Please design the body of a handheld magnetic separator; 800 a year. Datum: centre of the underside, x lengthwise.

It locates a microplate, 127.76 x 85.48 mm, within about 0.4 mm a side. The plate is lowered by hand; its skirt stops at z = 13.3. Fingers need the long sides.

Below the plate, a 127 x 85 x 3 mm carrier seats at z = 10, held by six M2.5 x 8 countersunk screws at x = ±59.5, y = 0 and ±22. Under it lies a 110 x 74 x 1.5 mm sheet with 6 mm corners, bedded in epoxy.

At x = ±70.5 an M10 x 1 post, 12.5 mm long, sets a clip's height. Its top travels from z = 13.5 to 19.6 and can be forced 0.9 mm lower; it must never touch the bench. Guide the 18 mm clip and its 18.2 mm shoe sideways up to z = 22. Keep x beyond 80 free above z = 14 for fingers.

Limits: 120 mm wide, 500 g. Wiped with ethanol.

The 500 g limit points to aluminium; this shape is about 163 cm³, so 440 g in 6061-T6. I mill it from plate in two set-ups, with nest, pocket and threads from one zero, because their mutual position is the job.

The slab is 162 x 106 x 10 mm. Four side lugs and four guide lugs make a nest of 128.5 x 86.3 mm, open at the corners and along the sides. Their 30° lead-ins start 2.8 mm outside the nest, which catches a plate lowered by hand.

The guide lugs pair up as forks with an 18.6 mm gap and rise to z = 23.5, above the 22 mm up to which the clip needs guiding. Between them a saddle brings the M10 x 1 thread to 13.5 mm long. A post forced down to z = 12.6 still ends 0.1 mm above the bench.

The sheet's pocket is 1.7 mm deep, so the carrier seats on the slab even over a thick sheet. It has 0.25 mm of play all round and 6.25 mm corners that a cutter can follow.

The model, in CadQuery:

```python
"""Base."""

import cadquery as cq

BASE_L, BASE_R, EDGE_R = 162, 7, 3
BASE_W = 106
BASE_T, FOOT_CHAMFER = 10, 1
NEST_L, NEST_W = 128.5, 86.3  # SBS nest, ANSI/SLAS 1
LUG_TOP, SADDLE_TOP = 23.5, 13.5
LUG_R, BREAK = 1, 0.3
LEAD_IN, LEAD_ANGLE = 2.8, 30
SIDE_LUG_X, SIDE_LUG_W = 46, 9
GUIDE_W, GUIDE_GAP = 6, 18.6
SIDE_LUG_L = (BASE_W - NEST_W) / 2 - EDGE_R  # the lugs end where the rounded edge begins
GUIDE_L = (BASE_L - NEST_L) / 2 - EDGE_R
BACKING_L, BACKING_W, BACKING_T, BACKING_R, POCKET_PLAY = 110, 74, 1.5, 6, 0.5
POCKET_DEPTH = BACKING_T + 0.2  # the carrier seats on the base even over a thick sheet
SCREW_X, SCREW_PITCH = 59.5, 22
SCREW_D = 2.5
SCREW_CORE, SCREW_TAP, SCREW_DRILL = 2.05, 7, 8.2
POST_X = 70.5
POST_D = 10
POSTS = [(-POST_X, 0), (POST_X, 0)]
FORKS = [(-(NEST_L + GUIDE_L) / 2, 0), ((NEST_L + GUIDE_L) / 2, 0)]

top = cq.Workplane("XY", origin=(0, 0, BASE_T))

base = (
    cq.Workplane("XY")
    .rect(BASE_L, BASE_W)
    .extrude(BASE_T)
    .edges("|Z")
    .fillet(BASE_R)
    .faces(">Z")
    .edges()
    .fillet(EDGE_R)
    .faces("<Z")
    .edges()
    .chamfer(FOOT_CHAMFER)
)

# saddles under the clips
saddles = (
    top.pushPoints(FORKS)
    .rect(GUIDE_L, GUIDE_GAP + 2 * GUIDE_W)
    .extrude(SADDLE_TOP - BASE_T)
    .edges("|Z")
    .fillet(LUG_R)
)

# lugs, with lead-ins toward the nest
side_lugs = (
    top.rarray(2 * SIDE_LUG_X, NEST_W + SIDE_LUG_L, 2, 2)
    .rect(SIDE_LUG_W, SIDE_LUG_L)
    .extrude(LUG_TOP - BASE_T)
    .edges("|Z")
    .fillet(LUG_R)
)
guide_lugs = (
    top.rarray(NEST_L + GUIDE_L, GUIDE_GAP + GUIDE_W, 2, 2)
    .rect(GUIDE_L, GUIDE_W)
    .extrude(LUG_TOP - BASE_T)
    .edges("|Z")
    .fillet(LUG_R)
)
lead_in = (
    cq.Workplane("XY", origin=(0, 0, LUG_TOP))
    .workplane(invert=True)
    .rect(NEST_L + 2 * LEAD_IN, NEST_W + 2 * LEAD_IN)
    .extrude(LUG_TOP - SADDLE_TOP, taper=LEAD_ANGLE)
)
base = (
    base.union(saddles)
    .union(side_lugs)
    .union(guide_lugs)
    .faces(">Z")
    .edges()
    .chamfer(BREAK)
    .cut(lead_in)
)

# pocket for the backing sheet
pocket = (
    top.rect(BACKING_L + POCKET_PLAY, BACKING_W + POCKET_PLAY)
    .extrude(-POCKET_DEPTH)
    .edges("|Z")
    .fillet(BACKING_R + POCKET_PLAY / 2)
)
base = base.cut(pocket)

# tapped holes
base = (
    base.copyWorkplane(top)
    .rarray(2 * SCREW_X, SCREW_PITCH, 2, 3)
    .hole(SCREW_D, SCREW_TAP)
    .copyWorkplane(top)
    .rarray(2 * SCREW_X, SCREW_PITCH, 2, 3)
    .hole(SCREW_CORE, SCREW_DRILL)
    .copyWorkplane(cq.Workplane("XY", origin=(0, 0, LUG_TOP)))
    .pushPoints(POSTS)
    .hole(POST_D)
)

result = base
```
